Lying flat and turning about a vertical M2 screw, this arm carries the mast of a toy excavator and is swung by a syringe, with up to 0.72 N m when the mast is blocked. Along it from the screw's axis, and upwards from its underside: the screw comes from below into a lock nut, 4 mm across flats and 2.2 mm high, that must not turn; the mast stands at 30 mm, on a top face 6 mm up, between two feet held by 2 mm tapping screws at 20 and 40 mm that reach 5 mm deep and pull with up to 83 N each when the boom is blocked; and at 50 mm a 2 mm steel post is gripped, with a spacer that rests 7 mm up. It is handled with wet hands, and 20,000 are needed a year.

The crank is a straight ABS bar, 95 mm long, 7.5 mm wide and 6 mm high, injection moulded. A hexagonal pocket, 4.1 mm across flats and 2.4 mm deep, holds the lock nut flush, so the pivot tightens from below with one tool.

The spacer has to rest 1 mm above the top face, so a boss 5 mm across rises there. Three ribs in the bore grip the post. The mast's screws cut their thread in 1.6 mm holes. Of their 5 mm, the groove along the top face takes 0.4 mm and the hole's chamfer 0.3 mm; 83 N on a thread 2 mm across and 4.3 mm long shears the plastic with about 3 MPa.

A solid section of this size would sink. Fourteen blind holes, 3 mm across and 4 mm deep, core it from below and leave walls of about 2 mm. Even if all of 0.72 N m bent such a section sideways, 720 N mm over 54 mm³ is 13 MPa, against 42 at which ABS yields.

The model, in CadQuery:

```python
"""Crank. It runs along +X from the slew axis, with its middle on XY."""

import math

import cadquery as cq

PITCH = 5
GRIP_HOLE = 2.05  # guides a shaft, which short ribs in it grip
CRUSH_BORE, CRUSH_R, CRUSH_L, CRUSH_RIBS = 1.94, 0.3, 1.5, 3  # a thumb flattens the ribs with 20 to 25 N
PILOT_HOLE = 1.6  # a tapping screw cuts its thread in it
PLAY = 0.1  # at each face of a turning piece
LEAD_IN = 0.3
DRAFT = 0.6  # degrees
PLATE_T = 2
FOOT_H = 10
DECK_Z = FOOT_H + PLATE_T
BAR_HOLES = 19
BAR_L, BAR_W, BAR_D, BAR_R = BAR_HOLES * PITCH, 6, 7.5, 1.2
BAR_GROOVE_W, BAR_GROOVE_DEEP, BAR_GROOVE_R = 3, 0.4, 0.35
CRANK_CORE_D, CRANK_CORE_DEEP = 3, 4  # blind holes in the underside
NUT_POCKET_AF, NUT_POCKET_DEEP = 4.1, 2.4  # for the pivot's ISO 10511 M2 nut, under a sleeve
BRACKET_FOOT_HOLE = 2 * PITCH - BAR_D / 2
SLEEVE_D = 5
SLEEVE_L = 5.5
DISC_H = 4
EYE_HALF = 3  # half the plunger's width at the cross hole
MAST_OUT, CRANK_R, CRANK_END = 6 * PITCH, 10 * PITCH, 15 * PITCH  # along the crank from the slew axis
CRANK_SCREWS = [MAST_OUT + side * (BAR_D / 2 + BRACKET_FOOT_HOLE) for side in (-1, 1)]
CRANK_Z = DECK_Z + DISC_H + BAR_W / 2
EYE_GAP = EYE_HALF + PLAY  # from a syringe's axis to the sleeve or boss beside its plunger
SLEW_RAM_Z = DECK_Z + 3 * SLEEVE_L + EYE_GAP
POST_SEAT_Z = SLEW_RAM_Z - EYE_GAP - SLEEVE_L  # top of the crank's boss


def shaft_bore(d, length, ribs_at=None):
    """A bore from its mouth on XY up, with lead-ins; ribs_at is the middle of the crush ribs, if it grips."""
    r = d / 2
    bore = (
        cq.Workplane("XZ")
        .polyline([
            (0, 0),
            (r + LEAD_IN, 0),
            (r, LEAD_IN),
            (r, length - LEAD_IN),
            (r + LEAD_IN, length),
            (0, length),
        ])
        .close()
        .revolve(360, (0, 0), (0, 1))
    )
    if ribs_at is not None:
        ribs = (
            cq.Workplane("XY", origin=(0, 0, ribs_at - CRUSH_L / 2))
            .polarArray(CRUSH_BORE / 2 + CRUSH_R, 180 / CRUSH_RIBS, 360, CRUSH_RIBS)
            .circle(CRUSH_R)
            .extrude(CRUSH_L)
        )
        bore = bore.cut(ribs)
    return bore


def groove(middle, height):
    """The shallow groove along X in a bar's wider face."""
    return (
        cq.Workplane("XY")
        .box(BAR_L, BAR_GROOVE_W, 2 * BAR_GROOVE_DEEP)
        .edges("|X")
        .fillet(BAR_GROOVE_R)
        .translate((middle, 0, height))
    )


top, middle, post_l = BAR_W / 2, CRANK_END - BAR_L / 2, POST_SEAT_Z - CRANK_Z + BAR_W / 2
cores = [x for x in range(CRANK_END - BAR_L + PITCH, CRANK_END, PITCH) if x not in (0, CRANK_R, *CRANK_SCREWS)]

crank = (
    cq.Workplane("XY", origin=(middle, 0, 0))
    .rect(BAR_L, BAR_D)
    .extrude(top, taper=DRAFT)
    .mirror("XY", union=True)
    .edges("|Y")
    .edges(">Z or <Z")
    .fillet(BAR_R)
    .cut(groove(middle, top))
)
boss = (
    cq.Workplane("XY", origin=(CRANK_R, 0, top - BAR_GROOVE_DEEP))
    .circle(SLEEVE_D / 2)
    .extrude(post_l - BAR_W + BAR_GROOVE_DEEP)
)
core_holes = (
    cq.Workplane("XY", origin=(0, 0, -top))
    .pushPoints([(x, 0) for x in cores])
    .circle(CRANK_CORE_D / 2)
    .extrude(CRANK_CORE_DEEP, taper=DRAFT)
)
nut_pocket = (
    cq.Workplane("XY", origin=(0, 0, top))
    .polygon(6, NUT_POCKET_AF / math.cos(math.pi / 6))
    .extrude(-NUT_POCKET_DEEP)
)
crank = crank.union(boss).cut(core_holes).cut(nut_pocket)
crank = crank.cut(shaft_bore(GRIP_HOLE, BAR_W).translate((0, 0, -top)))
for x in CRANK_SCREWS:
    crank = crank.cut(shaft_bore(PILOT_HOLE, BAR_W - BAR_GROOVE_DEEP).translate((x, 0, -top)))
crank = crank.cut(shaft_bore(GRIP_HOLE, post_l, top).translate((CRANK_R, 0, -top)))

result = crank
```
